Pneumatic tyres on a small outdoor robot are slid onto the wheel from the inner side, and then something has to keep the inner bead from coming off again. That is this part, 400 a year for four wheels each.

The wheel's barrel ends in a flat face with a 178 mm bead seat round it. Five ribs, 13.5 mm across at their ends, finish flush with that face on a 164 mm circle, and each has an M6 thread. The fixed flange on the wheel's other side is 200 mm across. At 2.5 bar the bead pushes outward with about 3 kN, spread all round. The air is sealed between tyre and barrel, not here. The chassis plate is 28 mm behind the barrel's end, and the wheel runs through wet grit.

This is a flat ring, since it has only to stop the bead. I laser cut it from 5 mm 5052-H32, engrave it and tumble it, so no sharp edge meets the rubber, then powder coat it against grit.

The outside is 200 mm to match the fixed flange, which leaves 11 mm standing above the bead seat. The bore is 147 mm: the ribs' ends reach in to 150, so the ring covers them fully.

For strength I take the arc between two screws, 103 mm long, as a beam clamped at both ends. With 3,000 N / 515 mm = 5.8 N/mm the moment is 5.8 x 103² / 12 = 5.1 N m. The bead bears about halfway up the flange, 12.5 mm outside the screws, so it also twists the ring: on the screws' radius of 82 mm that adds 5.8 x 12.5 x 82 = 5.9 N m, and makes 11 N m in all. Through a 6.6 mm screw hole the section modulus is 83 mm³, so the stress is about 133 MPa, 70% of yield. That holds, but leaves no room for a thinner sheet.

Five M6 button heads share the load at 600 N each and stand only 3.3 mm proud, far from the chassis plate.

One hazard stands: whoever undoes these screws with the tyre still inflated has the ring thrown at him by up to 3 kN, and a plain ring wouldn't warn him. So it says "DEFLATE TYRE FIRST" on the side of the screw heads, midway between two screws, in bold letters 5 mm high and engraved 0.5 mm deep so that they still read through the powder coat. The moment there is at most 5.1 / 2 + 5.9 = 8.5 N m. Even if the ring were 4.5 mm thick over its whole width, that would make 95 MPa, less than at the screws.

The part in build123d (millimetres):

```python
"""Rim ring. The inner flange. It only retains the bead: the air is held between tyre and barrel

z runs outward along the wheel's axis from the inner face of the chassis plate, which is 4 thick; the barrel ends at z = 32, and the screw heads lie on the ring's lower face.
"""

import math
from build123d import *

RIM_D = 200
SPOKES = 5
RIM_IN = 26
RIM_LIP = 6
RIM_RING, RIM_PCD, RIM_RIB = 5, 164, 15  # the inner flange is screwed on after the tyre
WARNING, LETTER_SIZE, LETTER_DEPTH = "DEFLATE TYRE FIRST", 7, 0.5  # this font size makes capitals 5 high
CLEAR = {2: 2.4, 3: 3.4, 4: 4.5, 5: 5.5, 6: 6.6, 8: 9}


def sin(angle):
    return math.sin(math.radians(angle))


def cos(angle):
    return math.cos(math.radians(angle))


def around(diameter, count=4, first=45):
    return [(diameter / 2 * cos(a), diameter / 2 * sin(a)) for a in (first + k * 360 / count for k in range(count))]


def discs(diameter, *spots):
    with BuildSketch() as sketch:
        with Locations(*(spots or [(0, 0)])):
            Circle(diameter / 2)
    return sketch.sketch


def slab(sketch, z0, z1, mode=Mode.ADD, taper=0):
    """Extrudes a plan (x, y) from z0 to z1."""
    extrude(Pos(0, 0, z0) * sketch, abs(z1 - z0), dir=(0, 0, z1 - z0), taper=taper, mode=mode)


RIM_BACK, RIB_SPOTS = RIM_IN + RIM_LIP, around(RIM_PCD, SPOKES, 90)


def lettering():
    """The warning, midway between two screws, turned over to read from the side of their heads."""
    with BuildSketch() as sketch:
        with Locations((0, RIM_PCD / 2)):
            Text(WARNING, LETTER_SIZE, font_style=FontStyle.BOLD)
    return Rot(180, 0, 0) * sketch.sketch


with BuildPart() as part:
    slab(discs(RIM_D) - discs(RIM_PCD - RIM_RIB - 2) - discs(CLEAR[6], *RIB_SPOTS), RIM_BACK - RIM_RING, RIM_BACK)
    slab(lettering(), RIM_BACK - RIM_RING + LETTER_DEPTH, RIM_BACK - RIM_RING, Mode.SUBTRACT)

result = part.part
```
